Push rods tilt an android's waist, and each rod end has a steel ball that is clamped to an aluminium part by an M6 screw. The piece to design goes between them. The ball is 10 mm wide, and its flat end is 8.8 mm across with a 6.05 mm hole; it must stand 4 mm off the aluminium so that the rod's eye can swing beside it. The aluminium face is a round boss of 16 mm. The screw clamps with about 9 kN, and the rod pulls sideways on the ball's centre with up to 1.2 kN. Forty a year.

Set straight on the aluminium, the ball's end would press its 32 mm² with 9,000 / 32 = 280 MPa, more than 6061-T6 can bear. The piece therefore spreads the load and is a cone: 9 mm across at the ball, 14 mm at the base, 4 mm high.

The base has 125 mm² round its 6.1 mm hole, so the clamp presses the aluminium with 72 MPa. The rod's pull acts 9 mm above it and adds or takes away 1,200 x 9 / 260 = 42 MPa at the edge. The pressure stays between about 30 and 114 MPa, so the joint neither yields nor opens.

A narrow top keeps clear of the rod's eye, and a 14 mm base stays within the boss. The lowest millimetre is cylindrical, so the base doesn't end in a sharp edge.

At the small end the steel itself sees the 280 MPa, and the rod's pull, 5 mm above it, adds up to 1,200 x 5 / 52 = 115 MPa at the edge. That makes about 395 MPa, which is why the piece is 42CrMo4, quenched and tempered, which yields at about 900 MPa. It is turned, drilled and parted off.

The part in CadQuery (millimetres):

```python
"""Waist ball seat."""

import cadquery as cq

m = 6
small, base, high, rim = 9, 14, 4, 1
hole = m + 0.1

cone = (
    cq.Workplane("XZ")
    .polyline([(hole / 2, 0), (base / 2, 0), (base / 2, rim), (small / 2, high), (hole / 2, high)])
    .close()
    .revolve(360, (0, 0, 0), (0, 1, 0))
)

result = cone
```
